An installer lays eight unstripped wires into this block and drives them home with a 110 impact tool, about 150 N a blow. It guides the wires and holds the contacts. Datum: block centre on the board's face, z away from the board.

Eight flat fork contacts stand at 3.81 mm pitch along x. Each is 3 mm wide, 0.4 thick and 10.3 high. Below z = 3 it narrows to a barbed heel 1.2 wide, which is pressed in from above. Tails are soldered in the board at y = 0. The wire should come to rest near z = 8.

Wires are 22 to 26 AWG, 0.9 mm or more over the insulation, and the tool's knife needs something to cut against. The board has 1.7 mm holes at x = ±7.62, and is 1.6 thick. The next block starts 30.6 mm along; other parts begin at y = ±4.6. V-0, indoors, 360,000 a year.

Repeated blows on thin teeth call for a tough plastic, so the block is PC V0, white so that wire colours stand out.

It is 30.4 mm long, 0.2 mm short of its neighbour's pitch. Slots that narrow to 0.71 mm at the floor grip the insulation, and the floor at 7.7 mm stops the wire. The teeth rise to 13 mm with round heads that lead the wire in. Beside them a ledge 0.7 mm wide is the anvil for the knife.

Each fork has a pocket 3.25 mm wide, which leaves 0.56 mm of wall between pockets at the top. At the block's ends only 0.16 mm would remain, too thin to fill, so the outer two pockets are open there. Below them, funnelled seats of 0.37 mm grip the 0.4 mm heels.

Recesses 0.5 mm high keep the plastic off the solder joints. Two 1.5 mm pegs place the block. Everything draws straight, so the mould needs no slides.

The part in CadQuery (millimetres):

```python
"""IDC block."""

import math

import cadquery as cq

FINE_DRAFT = 0.5
PEG_D = 1.5
PEG_L = 1.4
STRIP_T, GRIP = 0.4, 0.03
STAND_OFF = 0.5
SEAT_MOUTH, SEAT_LEAD, VENT_W = 1, 0.6, 1.8
FORK_SEAT = 3
FORK_HEEL = 1.2
IDC_PITCH = 3.81
BLOCK_L = 30.4
BLOCK_W = 6
BLOCK_H = 13
PLINTH_W, PLINTH_H = 4.8, 4
WIRE_SLOT, WIRE_FLOOR, TOOTH_R = 0.8, 7.7, 1.3
TOOTH_W, TOOTH_BEVEL = 4.6, 0.8  # the ledge beside the teeth is the anvil of the tool's knife
POCKET_L, POCKET_W = 3.25, 1.2


def row(count, pitch):
    return [(i - (count - 1) / 2) * pitch for i in range(count)]


FORK_XS = row(8, IDC_PITCH)
BLOCK_PEGS = row(2, 4 * IDC_PITCH)


def both_sides(half):
    return half + [(-x, z) for x, z in half[::-1]]


def heel_seats(places, width, top):
    """Tight slots for the contacts' heels, each with a funnel."""
    half = (STRIP_T - GRIP) / 2
    seat = (
        cq.Workplane("YZ", origin=(-width / 2, 0, 0))
        .polyline(both_sides([(half, STAND_OFF), (half, top - SEAT_LEAD), (SEAT_MOUTH / 2, top)]))
        .close()
        .extrude(width)
        .val()
    )
    return cq.Workplane("XY").pushPoints(places).eachpoint(lambda loc: seat.moved(loc), combine=True)


def vents(places, width):
    """Recesses that keep the plastic off the solder joints."""
    return cq.Workplane("XY").pushPoints(places).rect(VENT_W, width).extrude(STAND_OFF)


def fork_pockets():
    """A pocket for each fork; the outer two are open at the block's ends."""
    pockets = cq.Workplane("XY")
    for xs in (FORK_XS, row(2, BLOCK_L - POCKET_L / 2)):
        pockets = pockets.union(
            cq.Workplane("XY", origin=(0, 0, BLOCK_H))
            .pushPoints([(x, 0) for x in xs])
            .rect(POCKET_L, POCKET_W)
            .extrude(FORK_SEAT - BLOCK_H, taper=FINE_DRAFT)
        )
    return pockets


def wire_slots():
    """The wire slots and the space above the teeth."""
    mouth = WIRE_SLOT / 2
    foot = mouth - (BLOCK_H - WIRE_FLOOR) * math.tan(math.radians(FINE_DRAFT))
    outline = [(-BLOCK_L, BLOCK_H + 2), (-BLOCK_L, BLOCK_H)]
    for x in FORK_XS:
        outline += [(x - mouth, BLOCK_H), (x - foot, WIRE_FLOOR), (x + foot, WIRE_FLOOR), (x + mouth, BLOCK_H)]
    outline += [(BLOCK_L, BLOCK_H), (BLOCK_L, BLOCK_H + 2)]
    return (
        cq.Workplane("XZ", origin=(0, BLOCK_W, 0))
        .polyline(outline)
        .close()
        .extrude(2 * BLOCK_W)
        .edges("|Y")
        .edges(cq.selectors.BoxSelector((-BLOCK_L / 2, -1, BLOCK_H - 0.1), (BLOCK_L / 2, 1, BLOCK_H + 0.1)))
        .fillet(TOOTH_R)
    )


places = [(x, 0) for x in FORK_XS]
block = cq.Workplane("XY")
for width, top in ((TOOTH_W, BLOCK_H), (BLOCK_W, WIRE_FLOOR), (PLINTH_W, 0)):
    block = block.union(
        cq.Workplane("XY", origin=(0, 0, PLINTH_H))
        .rect(BLOCK_L, width)
        .extrude(top - PLINTH_H, taper=FINE_DRAFT)
    )
block = block.edges("|X").edges(">Z").chamfer(TOOTH_BEVEL)
# wire slots between round-headed teeth
block = block.cut(wire_slots())
block = block.cut(fork_pockets()).cut(heel_seats(places, FORK_HEEL, FORK_SEAT)).cut(vents(places, BLOCK_W))
pegs = (
    cq.Workplane("XY")
    .pushPoints([(x, 0) for x in BLOCK_PEGS])
    .circle(PEG_D / 2)
    .extrude(-PEG_L, taper=FINE_DRAFT)
)

result = block.union(pegs)
```
